The nozzle arm turns on a short steel hub. One end runs in the motor's bracket; this part must support the other.

Take the hub's axis as datum, x to the rear and y up. Two 8 mm steel pins stand out from the bracket at (9.4, 24.7) and (20.2, −17.0). They end in one plane and have M4 threads in their ends. The hub's journal runs in a sintered bush, 10 mm bore and 16 mm outside, with a body 5 mm long behind a 22 mm flange. The flange faces the arm.

A 50 N knock on the nozzle from the side loads this bearing with about 370 N across its axis. The part must come off to remove the arm. One a year.

Two pins and one bush make a triangle, so the part is a flat plate wrapped round those three points. It is screwed to the pins' ends, and two M4 screws release it.

The thickness is 5 mm, equal to the bush's body, so the bush is held over its full length and ends flush. Round the 16 mm seat the plate has a 12 mm radius, which leaves 4 mm of metal. Round each screw the radius is 5 mm.

The 370 N acts in the plate's own plane, where it is stiffest, so aluminium 6061 is enough. The outline is laser cut with the seat undersize, at 14 mm, and the seat is then bored to 15.8 mm and reamed for a press fit.

The screw holes are 4.5 mm. That lets the plate shift by a quarter of a millimetre and settle on the journal before the screws are tightened, so the two bushes line up.

CAD program (build123d, mm):

```python
"""Aim cheek. Screwed to the ends of the two pins, which also stop the arm's swing; holds the second bush.

The hub's axis, the brief's datum, lies at (-72.2, 39.3) here, and x and y are turned 13.5 degrees anticlockwise from the brief's.
The face on z = 0 lies against the pins."""

import math
from build123d import *

BODY_PITCH = 33.5  # nose up
DECK_SLOPE, NOSE_BEND = 6.5, 20  # rails against beams, noses against rails
M4 = 4.5
CHAIN_420 = dict(pitch=12.7, roller=7.77, inner=6.35, plate=1.5, height=11.8, waist=9.4, pin=3.97, width=14.7)  # motorcycle chain 420
TRACK_TEETH = 34
CLEAT_T = 2


def pitch_radius(chain, teeth):
    return chain["pitch"] / 2 / math.sin(math.pi / teeth)


TRACK_R = pitch_radius(CHAIN_420, TRACK_TEETH)
HUB_Z = TRACK_R + CHAIN_420["height"] / 2 + CLEAT_T  # rear shaft above the floor
RAIL_TOP = 112
RAIL_END = 27
RAIL_L = 380
NOSE_PLATE_T = 2.5
AIM_AT = (-418, 175)
AIM_DIP = 19.5
AIM_MOTOR_DIP = 28
AIM_BAR = (14, 1.2)
AIM_MOTOR_Y = 16
AIM_CHEEK_T = 5
CHEEK_BUSH = (10, 16, 22)
AIM_RANGE = (-25, 35)
AIM_STOP_D = 8
AIM_STOP_AT = 24


def wrap(wheels):
    """A closed band round circles (x, y, r), which lie to its left, or to its right if r is negative.
    For each circle: the heading on arrival, the angle turned on it, and the straight run after it."""
    runs = []
    for (x0, y0, r0), (x1, y1, r1) in zip(wheels, wheels[1:] + wheels[:1]):
        far = math.hypot(x1 - x0, y1 - y0)
        runs.append((math.atan2(y1 - y0, x1 - x0) - math.asin((r1 - r0) / far), math.sqrt(far**2 - (r1 - r0) ** 2)))
    return [(runs[k - 1][0], (runs[k][0] - runs[k - 1][0]) * math.copysign(1, r) % math.tau, runs[k][1]) for k, (_, _, r) in enumerate(wheels)]


def on_wheel(wheel, heading):
    x, y, r = wheel
    return Vector(x + r * math.sin(heading), y - r * math.cos(heading))


def hull(*circles):
    """The face inside a band round circles (x, y, r), given anticlockwise."""
    edges, bands = [], wrap(list(circles))
    for k, (circle, (heading, turn, _)) in enumerate(zip(circles, bands)):
        edges.append(Edge.make_three_point_arc(*(on_wheel(circle, heading + turn * t) for t in (0, 0.5, 1))))
        edges.append(Edge.make_line(on_wheel(circle, heading + turn), on_wheel(circles[(k + 1) % len(circles)], heading + turn)))
    return Face(Wire(edges))


def seen_from(frame, place):
    """The x and y of a place in a frame."""
    p = (frame.inverse() * place).position
    return p.X, p.Y


SIDES = (-1, 1)
SIDE_ON = Rot(90, 0, 0)  # x to the rear, y up, z to the left
BODY = Pos(0, 0, HUB_Z) * Rot(0, BODY_PITCH, 0)  # x back along the beams, from the rear shaft
DECK = BODY * Rot(0, DECK_SLOPE, 0)  # x back along the rails
NOSE = DECK * Pos(RAIL_END - RAIL_L, 0, RAIL_TOP) * Rot(0, -NOSE_BEND, 0)  # from the top of the bend
AIM_PIVOT = BODY * Pos(AIM_AT[0], 0, AIM_AT[1])
AIM_MOTOR = AIM_PIVOT * Rot(0, AIM_MOTOR_DIP, 0) * Pos(0, AIM_MOTOR_Y, 0) * SIDE_ON * Rot(0, 0, 180)
AIM_BRACKET = NOSE * Pos(0, AIM_MOTOR_Y, NOSE_PLATE_T) * SIDE_ON
AIM_STOPS = [AIM_PIVOT * Rot(0, angle - AIM_DIP, 0) * Pos(AIM_STOP_AT, AIM_MOTOR_Y, -side * (AIM_BAR[0] + AIM_STOP_D) / 2) * SIDE_ON for angle, side in zip(AIM_RANGE, SIDES)]
AIM_STOP_HOLES, AIM_BUSH_AT = [seen_from(AIM_BRACKET, stop) for stop in AIM_STOPS], seen_from(AIM_BRACKET, AIM_MOTOR)
drilled = True

with BuildPart() as cheek:
    with BuildSketch():
        add(hull((*AIM_BUSH_AT, CHEEK_BUSH[2] / 2 + 1), (*AIM_STOP_HOLES[1], 5), (*AIM_STOP_HOLES[0], 5)))
        with Locations(AIM_BUSH_AT):
            Circle(CHEEK_BUSH[1] / 2 if drilled else CHEEK_BUSH[1] / 2 - 1, mode=Mode.SUBTRACT)
        if drilled:
            with Locations(*AIM_STOP_HOLES):
                Circle(M4 / 2, mode=Mode.SUBTRACT)
    extrude(amount=AIM_CHEEK_T)

result = cheek.part
```
